Between the rod's shoulder and the piston of an air cylinder sits a ring magnet that trips the position switches. This part carries it. The datum is the face on the rod's shoulder.

- Rod: 5.96 mm shoulder, 4.03 mm spigot through the middle.
- Piston: its flat front lies at 4.2 mm.
- Magnet: bonded, brittle, 11.5 x 7 x 2.5 mm; its middle belongs at about 2.8 mm. It must carry no load.
- The datum face also strikes a urethane ring, 8.5 to 11 mm across, at each outward stroke: up to 500 N.
- All of it moves in a 12 mm bore and must not touch the wall.
- It may not weaken the magnet's field.

The part has to pass a 500 N blow to the rod and piston while the magnet feels none. So it is a flange with a hub: the hub, 6.85 mm across and 2.7 mm long, goes through the magnet and is 0.2 mm longer than it. The clamp load and the blows run through the hub.

The flange is 11.6 mm across, so it covers the whole urethane ring and stays 0.2 mm off the bore. It is 1.5 mm thick. Taken as a plain strip bent over the hub with a lever of 1.45 mm, it sees about 90 MPa; at 1 mm it would see 200 MPa, too much for aluminium at every stroke.

6061-T6 is non-magnetic and light. The part is turned in one chucking, so that the struck face and the hub's end are parallel. The 4.1 mm hole slips over the spigot, and its front edge is broken to clear the corner of the rod's shoulder.

The part in CadQuery (millimetres):

```python
"""Magnet spacer. The face on the rod's shoulder is at z = 0; the brief's distances run from it toward -Z."""

import cadquery as cq

BREAK = 0.2
MAGNET_HOLE = 7
MAGNET_T = 2.5
SPACER_D, SPACER_T, SPACER_HOLE = 11.6, 1.5, 4.1  # its flange strikes the urethane ring
HUB_D, HUB_L = MAGNET_HOLE - 0.15, MAGNET_T + 0.2  # the hub takes the end impacts and the magnet lies free


def spacer_outline():
    """The spacer's outside, from its hub to its flange."""
    end = -SPACER_T - HUB_L
    return [(HUB_D / 2 - BREAK, end), (HUB_D / 2, end + BREAK), (HUB_D / 2, -SPACER_T), (SPACER_D / 2, -SPACER_T), (SPACER_D / 2, -BREAK), (SPACER_D / 2 - BREAK, 0)]


spacer = (
    cq.Workplane("XZ")
    .polyline([*spacer_outline(), (SPACER_HOLE / 2 + BREAK, 0), (SPACER_HOLE / 2, -BREAK), (SPACER_HOLE / 2, -SPACER_T - HUB_L)])
    .close()
    .revolve(360, (0, 0, 0), (0, 1, 0))
)

result = spacer
```
